Hang a subsea lamp under the robot's deck, four per robot, 80 a year. The lamp's body is a plain cylinder, 56 across, and weighs 0.46 kg; its head is wider, 70, so it goes in tail first. Its axis runs level, 41 below the deck's underside. The deck is 5 thick and has two holes for M5 screws, 28 to each side of the lamp's axis, on a line square to it.

The lamp's weight sits about 70 in front of that line, and rough handling can multiply it by five. The crew must be able to change a lamp from below, with one key and without taking the holder off. Sea water.

One screw should free the lamp, so this is a split ring with a flat top, laser-cut from 12 mm plate of 6061-T6 and hard-anodised. The outline does most of the work; a jig adds three screw holes.

The ring is 6.85 thick round the 56.3 bore, slim enough to close on the lamp. A 3 mm slit at the bottom ends in two lugs with an M5 screw across them, plain in one lug and threaded in the other, so there is no nut to drop in the water.

The bore is 56.3 as cut, to finish between 56.1 and 56.4. Cut at 56 like the lamp, it would not let the lamp slide in, as hard-anodising takes about 0.05 off it. Closing the bore on the lamp takes at most 1.3 of the slit's 3.

The top is 70 wide and takes two M5 threads, 12 deep, for screws from above the deck. In 12 mm plate they keep 3.5 of metal at each side. The load is small: 5 × 4.5 N × 70 mm is 1.6 N m.

The model, in CadQuery:

```python
"""Lamp clamp. The origin lies on the lamp's axis, which runs along z; y points up, and the deck's underside is at y = 41.

DECK_Z and LAMP_Z are the heights of the deck's underside and the lamp's axis on the robot."""

import cadquery as cq

PITCH = {3: 0.5, 4: 0.7, 5: 0.8, 6: 1, 8: 1.25, 10: 1.5, 12: 1.75, 16: 2}  # ISO metric coarse
CLEARANCE = {3: 3.4, 4: 4.5, 5: 5.5, 6: 6.6, 8: 9, 12: 13.5}
DECK_Z = 357
FRAME_T = 12
LAMP_Z = 316
LAMP_D = 56
CLAMP_BORE = LAMP_D + 0.3  # as cut: hard-anodising takes about 0.05 off it, and the lamp still slides in
CLAMP_SCREWS = (-28, 28)


def tapped(x, y, size, depth):
    """A blind tapped hole from its mouth down along -y; a thread is drawn at its major diameter."""
    pitch = PITCH[size]
    core = round(size - pitch, 1)
    drilled = depth + 2.5 * pitch
    return (
        cq.Workplane("XY", origin=(x, y, 0))
        .polyline([
            (0, 0),
            (size / 2, 0),
            (size / 2, -depth),
            (core / 2, -depth),
            (core / 2, -drilled),
            (0, -drilled - 0.3 * core),
        ])
        .close()
        .revolve(360, (0, 0, 0), (0, 1, 0))
    )


CLAMP_TOP, CLAMP_SCREW_Y = DECK_Z - LAMP_Z, -LAMP_D / 2 - 10


def make_lamp_clamp():
    ring = cq.Workplane("XY").circle(LAMP_D / 2 + 7).extrude(FRAME_T / 2, both=True)
    block = cq.Workplane("XY").box(LAMP_D + 14, CLAMP_TOP, FRAME_T).translate((0, CLAMP_TOP / 2, 0))
    lug = cq.Workplane("XY").box(26, 20, FRAME_T).edges("|Z").fillet(3).translate((0, CLAMP_SCREW_Y + 3, 0))
    bore = cq.Workplane("XY").circle(CLAMP_BORE / 2).extrude(FRAME_T, both=True)
    slot = cq.Workplane("XY").box(3, LAMP_D, 2 * FRAME_T).translate((0, -LAMP_D / 2, 0))
    clamp = ring.union(block).union(lug).cut(bore).cut(slot)

    for x in CLAMP_SCREWS:
        clamp = clamp.cut(tapped(x, CLAMP_TOP, 5, 12))

    # The clamping screw: clearance on the +x side of the slot, thread on the -x side
    screw = cq.Workplane("YZ", origin=(0, CLAMP_SCREW_Y, 0))
    clamp = clamp.cut(screw.circle(CLEARANCE[5] / 2).extrude(14))
    return clamp.cut(screw.circle(5 / 2).extrude(-14))


result = make_lamp_clamp()
```
